Between a spectrophotometer's monochromator and its sample chamber the ultraviolet beam crosses open bench. It needs a light-tight enclosure that also carries the safety shutter. 300 instruments a year.

Datum: bench top under the fold mirror's centre; x toward the monochromator, y toward the chamber, in mm. Beam height 30.

- Monochromator face: x 84. Beam arrives along y 0.
- Slit motor on that face, above the beam: x 50 to 84, y -17.5 to 17.5, underside 50.5 high.
- Splitter block: x 33 to 71, y -14 to 26, 44 high. Its photodiode, 14 diameter, projects to y 30 at x 47, height 30.
- Fold mirror on its mount: within 30 of the datum, 50 high. A spanner must reach its screws from above at x -19, y -19.
- Chamber wall: y 149, 77 high, port 23 at x 0.
- Rotary solenoid, 26 diameter, outside: shaft at x 37, height 30, mounting face y 122, two M3 screws 16 apart vertically. Its blade turns at y 143 to 144, reaches 51 from the shaft and swings 45° up from horizontal.
- Bench threads, M4: -24.5/136, 63.5/136, 17/-43.5.
- Lamp house: x below -36.

The enclosure has to follow a bent path past parts of different heights. I join three boxes and a tube in one polyurethane casting. Folded sheet would need seams at every step, and each seam could leak ultraviolet. At 300 a year a cheap casting mould is enough.

Walls are 3 mm and the underside is open, so the part lowers over the aligned optics. It must go on before the monochromator, whose slit motor overhangs the box over the splitter; to lift it off later, the monochromator has to come off first. The box over the splitter leaves 2 mm above the block, and its roof, 49 mm high, passes 1.5 mm under the slit motor. A slot open at the bottom lets the wall pass the photodiode. The box over the fold mirror is 52 mm high inside, and a 22 mm hole above the trim screws admits the spanner; it is plugged afterwards.

A tube of 26 mm bore leads to the shutter's box, which is open toward the chamber and butts on its wall. Inside, that box is 71 mm wide and 72 mm high. The blade clears its side by 2 mm when shut and its roof by 1.8 mm when open.

Three feet outside the walls take the bench screws.

CAD program (build123d, mm):

```python
"""Beam cover. Open to the bench: a box over splitter and fold mirror, a tube, and a box round the shutter that butts on the chamber.
The brief's datum lies at (-117, 124, 70) here, and y runs the other way, away from the chamber."""

from typing import NamedTuple
from build123d import *

UP = Rot(0, 0, 0)
DOWN = Rot(180, 0, 0)
RIGHT = Rot(0, 90, 0)
BACK = Rot(-90, 0, 0)
FRONT = Rot(90, 0, 0)
PITCH = {2: 0.4, 3: 0.5, 4: 0.7, 5: 0.8, 6: 1, 14: 1, 22: 1, 27: 0.75}
CUT, BOTH = Mode.SUBTRACT, (-1, 1)


class Holes(NamedTuple):
    """Like holes; each place is a mouth, its z out of the metal. kind: drill, flat (a flat floor), ream, bore, tap or sink."""
    places: list
    d: float
    depth: float
    kind: str = "drill"
    blind: bool = False


def spots(way, points):
    return [Pos(*p) * way for p in points]


def raised(places, by):
    return [p * Pos(0, 0, by) for p in places]


def behind(places, by):
    """The far mouths of holes through a wall."""
    return [p * Pos(0, 0, -by) * DOWN for p in places]


def within(frames, places):
    return [f * p for f in frames for p in places]


LAMP_Y = 124
LID_X = -117
BENCH_Z = 70
SLIT_R, MONO_HALF = 38, 68  # slits above and below a monochromator's axis; that axis above its foot
AXIS_Z = BENCH_Z + MONO_HALF
BEAM_Z = AXIS_Z - SLIT_R
SAMPLE_Y = -110
MONOS = spots(FRONT, [(-25, LAMP_Y, AXIS_Z), (84, SAMPLE_Y, AXIS_Z)])  # excitation, emission
BOX_FACE = -3
PLATE_T = 5
SLIT_MOTOR = Pos(BOX_FACE - PLATE_T, 0, 0) * RIGHT * Rot(0, 0, 90)
SPLITTER, FOLD = Pos(-70, LAMP_Y, BENCH_Z), Pos(LID_X, LAMP_Y, BENCH_Z) * Rot(0, 0, 135)
BEAM_UP = BEAM_Z - BENCH_Z
SPLITTER_H = 44
MONITOR = Pos(0, -26, BEAM_UP) * FRONT
CHAMBER_Y = (-102, 85)
CHAMBER_H = 77
SHUTTER_ARM = 37
SHROUD_T, SHUTTER_Y = 3, 2  # the cover's wall; the back of the shutter's box
SHUTTER = Pos(LID_X + SHUTTER_ARM, SHUTTER_Y, BEAM_Z) * FRONT * Rot(0, 0, 180)
SOLENOID_SCREWS = spots(UP, [(0, s * 8, 0) for s in BOTH])
SHROUD_FEET = spots(UP, [(x, y, BENCH_Z) for x, y in ((-141.5, -12), (-53.5, -12), (-100, 167.5))])
TRIM_PORT = FOLD * Pos(26.5, 0, 55)  # a spanner reaches the fold mirror's screws here


def block(x0, x1, y0, y1, z0, z1, mode=Mode.ADD):
    with Locations((x0, y0, z0)):
        Box(x1 - x0, y1 - y0, z1 - z0, align=Align.MIN, mode=mode)


def rod(d, z0, z1, mode=Mode.ADD):
    with Locations((0, 0, (z0 + z1) / 2)):
        Cylinder(d / 2, z1 - z0, mode=mode)


def turned(outline, mode=Mode.ADD):
    """A closed outline of radius and z, revolved about z."""
    revolve(Plane.XZ * Face(Wire.make_polygon(outline)), Axis.Z, mode=mode)


def pierce(*sets):
    for h in sets:
        with Locations(*h.places):
            rod(h.d, -h.depth, 0.5, CUT)
            if h.blind and h.kind != "flat":  # down to the drill's point
                pitch = PITCH[h.d] if h.kind == "tap" else 0
                r, floor = (h.d - pitch) / 2, -h.depth - 2 * pitch
                with BuildPart() as point:
                    turned([(0, 0), (r, 0), (r, floor), (0, floor - 0.6 * r)])
                add(point.part, mode=CUT)
            if h.kind == "sink":
                Cone(0, h.d, h.d, align=(Align.CENTER, Align.CENTER, Align.MAX), mode=CUT)


wall, slit, front = SAMPLE_Y + CHAMBER_Y[1], (MONOS[0] * SLIT_MOTOR).position.X - 0.3, (SPLITTER * MONITOR).position.Y - SHROUD_T - 0.5
with BuildPart() as cover:
    with Locations(*SHROUD_FEET):
        rod(14, 0, SHROUD_T)
    for t, mode in ((0, Mode.ADD), (SHROUD_T, CUT)):
        block(LID_X - 19 + t, LID_X + SHUTTER_ARM + 21 - t, wall, SHUTTER_Y - t, BENCH_Z, BENCH_Z + CHAMBER_H - 2 - t, mode)
        block(LID_X - 35 + t, SPLITTER.position.X - t, front + t, LAMP_Y + 38 - t, BENCH_Z, TRIM_PORT.position.Z - t, mode)
        block(LID_X, slit - t, front + t, LAMP_Y + 22 - t, BENCH_Z, BENCH_Z + SPLITTER_H + 5 - t, mode)
        with Locations(Pos(LID_X, 0, BEAM_Z) * BACK):
            rod(32 - 2 * t, SHUTTER_Y - SHROUD_T, front + SHROUD_T, mode)
    with BuildSketch(Plane((SPLITTER.position.X, front, BENCH_Z), (1, 0, 0), (0, 1, 0))):  # passes the monitor diode; the splitter block lies behind it
        SlotCenterToCenter(2 * BEAM_UP, 15, rotation=90)
    extrude(amount=SHROUD_T, mode=CUT)
    pierce(Holes([Pos(slit, LAMP_Y, BEAM_Z) * RIGHT], 16, SHROUD_T), Holes([TRIM_PORT], 22, SHROUD_T), Holes([SHUTTER * DOWN], 6.5, SHROUD_T),
           Holes(within([SHUTTER], behind(SOLENOID_SCREWS, 0)), 3.6, SHROUD_T), Holes(raised(SHROUD_FEET, SHROUD_T), 4.8, SHROUD_T))

result = cover.part
```
